Two of these hold a switch's operating shaft above a sheet-steel mounting plate, one at each end.

- Shaft: 14 mm, painted, turning 60 degrees by hand. Axis parallel to the plate and 23 mm above it.
- The plate has two M6 nuts, 26 mm apart on a line square to the shaft. The plate's edge, turned down as a rim with a 6 mm outer radius, is 17.5 mm outboard of that line.
- Stops on the shaft need a face 15 mm outboard of the line.
- Loads at the shaft: 0.9 kN away from the plate at every closing, and up to twice that with dry contacts, when a set below 1 mm is allowed. At worst, when 250 N on the hand lever meets seized contacts, 3.9 kN toward the plate at the bracket beside the drive, with 1.4 kN along the plate.
- Dry cabinet; 8,000 a year.

A plain angle is enough: blanked from 4 mm S355MC sheet steel, bent once and painted. Both ends use the same piece, turned round.

The upright stands over the plate's rim, but both corners are rounded, so the foot bears a few millimetres inboard of the upright, and there the 3.9 kN push bends it. In 3 mm S235 the lever would be 5 mm and the stress 3,900 x 5 / 60 mm³ = 325 MPa, well above the 235 MPa yield. The sheet is therefore 4 mm S355MC, with the upright's inner face 15 mm outboard of the screws. The lever is 6 mm and the stress, if evenly spread, 3,900 x 6 / 107 mm³ = 219 MPa. But the 1.4 kN along the plate acts 23 mm up and shifts the push 1.4 x 23 / 3.9 = 8.3 mm toward one end of the foot, so only 40 - 2 x 8.3 = 23.4 mm of its width counts. Even in full plastic bending that strip needs 3,900 x 6 / 94 mm³ = 249 MPa: too much for S235, but well below the 355 MPa yield of S355MC. The surface at that end may still yield a little.

The outward pull bends the foot between screws and upright. At the edge of the screw heads the stress is 900 x 12 / 107 mm³ = 101 MPa. At twice the load it is 202 MPa, still below the 355 MPa yield.

The foot is 26 x 40 mm, and the upright ends in a 20 mm radius round the shaft. The 14.5 mm hole leaves play for paint and for two brackets that are not quite in line. The bend has a 4 mm inner radius, one thickness.

The model, in build123d:

```python
"""Bracket. The foot runs to -x from the outer face of the upright."""

from build123d import *

PLATE_D = 15
M6_HOLE = 6.6
BEARING_D = 14.5
BRACKET_T, BRACKET_W, BRACKET_FOOT, BRACKET_CORNER = 4, 40, 26, 5  # S355MC; S235 would yield
BRACKET_X, BRACKET_SCREW_X, BRACKET_SCREWS = 129, 110, 26  # inner face 15 outboard of the screws
SHAFT = Vector(38, 75)

with BuildPart() as bracket:
    with BuildSketch(Plane.XZ) as angle:
        Rectangle(BRACKET_FOOT, SHAFT.X - PLATE_D, align=(Align.MAX, Align.MIN))
        with Locations((-BRACKET_T, BRACKET_T)):
            Rectangle(BRACKET_FOOT, SHAFT.X, align=(Align.MAX, Align.MIN), mode=Mode.SUBTRACT)
        fillet(angle.vertices().sort_by_distance((-BRACKET_T, BRACKET_T))[0], BRACKET_T)
        fillet(angle.vertices().sort_by_distance((0, 0))[0], 2 * BRACKET_T)
    extrude(amount=BRACKET_W / 2, both=True)
    fillet(bracket.edges().filter_by(Axis.Z).group_by(Axis.X)[0], BRACKET_CORNER)
    upright = Plane.YZ.shift_origin((0, 0, SHAFT.X - PLATE_D))
    with BuildSketch(upright):
        Circle(BRACKET_W / 2)
        split(bisect_by=Plane.ZX)
    extrude(amount=-BRACKET_T)
    with Locations(upright):
        Hole(BEARING_D / 2)
    with Locations((BRACKET_SCREW_X - BRACKET_X, 0)), GridLocations(0, BRACKET_SCREWS, 1, 2):
        Hole(M6_HOLE / 2)

result = bracket.part
```
